Two small lenses sit face to face in a barrel, and between them we need a stop that limits the beam and keeps the lenses apart. Both lenses are 12.5 in diameter. Each has a flat ground land from 10.5 outward, and inside it the glass bulges 0.5 toward the stop. The barrel's bore is 12.53. A threaded ring presses the whole stack together lightly.

Choose a distance between the lands of 2 to 5; the barrel's seat will follow it. The lamp's image falls midway between the lenses and is about 9 wide. We want a 4 mm beam out of its middle, with no stray reflections. Sealed in, dry, no other load. 300 a year.

A turned aluminium ring does both jobs in one piece, so no loose disc can tilt. Its rim runs from 10.5 to 12.47 in diameter, touches only the ground lands, and slides into the bore with 0.06 of play.

I choose 3 for the height. The web with the 4 mm hole is 0.8 thick and lies exactly in the middle, where the lamp's image is. That leaves 1.1 on each side, so the bulging glass stays at least 0.6 away from the metal. At 2 high the same web would leave under 0.2.

The part is the same from both ends and can't be put in the wrong way round. It is anodised black against reflections.

The part in CadQuery (millimetres):

```python
"""Aperture stop. Its rim spaces the two lenses."""

import cadquery as cq

slip = 0.03  # the rim is turned this much under the lenses' diameter
lens_d = 12.5
lens_clear_d = 10.5
stop_t, stop_web, stop_d = 3, 0.8, 4  # the lamp's image more than covers the hole


def ring(inner, outer, z0, z1):
    return (
        cq.Workplane("XY", origin=(0, 0, z0))
        .circle(outer / 2)
        .circle(inner / 2)
        .extrude(z1 - z0)
    )


rim = ring(lens_clear_d, lens_d - slip, 0, stop_t)
# the web runs into the rim, so that the two fuse into one solid
web = ring(stop_d, (lens_clear_d + lens_d - slip) / 2, (stop_t - stop_web) / 2, (stop_t + stop_web) / 2)

result = rim.union(web)
```
